- Water and slurry run down the rear wall of a polishing chamber. This part must lead them over the rim of the basin in front of that wall.
- Measure from the wall's front face, its middle, and the height of the basin's rim.
- The wall is stainless sheet. Its side flanges face each other 1,180.2 mm apart, start 33 mm up, and join the wall in bends of 1.9 mm inside radius. No water may pass at these ends.
- The basin's rear wall lies from 4 to 12 mm in front.
- The side walls' own flashings end 15 mm in front, with lips up to 23 mm high; water at the corners must fall on them.
- A box hangs over part of the width, underside at 80 mm. Hoses rise 45 mm in front.
- pH 2 to 11, 20 to 50 °C; no load but the water.
- Needed: 30 a year.

A strip with a single bend does this. It is 1.9 mm stainless 304, like the wall, so the two are welded and passivated together.

The upstand is 12 mm high, enough for a welded lap with a sealed edge, and leaves 26 mm below the box. The bend lies 42 mm above the rim. From there the apron runs 24 mm out and 8 mm down, a slope of about 18°, so water does not stand on it.

Its edge passes the basin wall's inner face by 12 mm and the ends of the side flashings by 9 mm. It hangs 34 mm above the rim, over their 23 mm lips.

The strip is 1,180 mm long, which leaves 0.1 mm at each flange for a seal weld. A 2 mm bevel at 45° on the back of each end, ground once the strip is bent, clears the wall's bend; without it the strip would ride on the radius and not lie flat. A notch would clear the bend too, but would leave a hole at each end, 1.9 mm wide and reaching 5 mm out from the wall, and water from the corner would fall through it behind the side flashings. Behind the bevel the gap is 0.7 mm at most. The seal weld runs on up the end of the upstand, and closes this gap at the top with filler rod.

CAD program (CadQuery, mm):

```python
"""Rear flashing. X = 0 is the wall's middle, Y = 0 its front face, with +Y into the chamber, and Z = 0 the bend, 42 mm above the basin's rim.
Its ends are seal-welded to the wall's side flanges; a bevel on the back of each end clears their bends, and the weld closes the gap behind it."""

import math
import cadquery as cq

SKIN = 1.9
BEVEL = 2  # at 45 degrees
LINER_W = 1184
REAR_FLASHING = (LINER_W - 4, 12, 24, 8)

length, upstand, reach, fall = REAR_FLASHING
slope = math.atan2(fall, reach)
across, down = math.cos(slope), math.sin(slope)
inner_bend = (SKIN, SKIN * across / (1 + down))

flashing = (
    cq.Workplane("YZ")
    .polyline([
        (0, upstand),
        (0, 0),
        (reach, -fall),
        (reach + SKIN * down, -fall + SKIN * across),
        inner_bend,
        (SKIN, upstand),
    ])
    .close()
    .extrude(length / 2, both=True)
    .edges(cq.selectors.NearestToPointSelector((0, 0, 0)))
    .fillet(2 * SKIN)
    .edges(cq.selectors.NearestToPointSelector((0, *inner_bend)))
    .fillet(SKIN)
)

bevels = (
    cq.Workplane("XY", origin=(0, 0, -upstand))
    .pushPoints([(-length / 2, 0), (length / 2, 0)])
    .polygon(4, 2 * BEVEL)
    .extrude(3 * upstand)
)

result = flashing.cut(bevels)
```
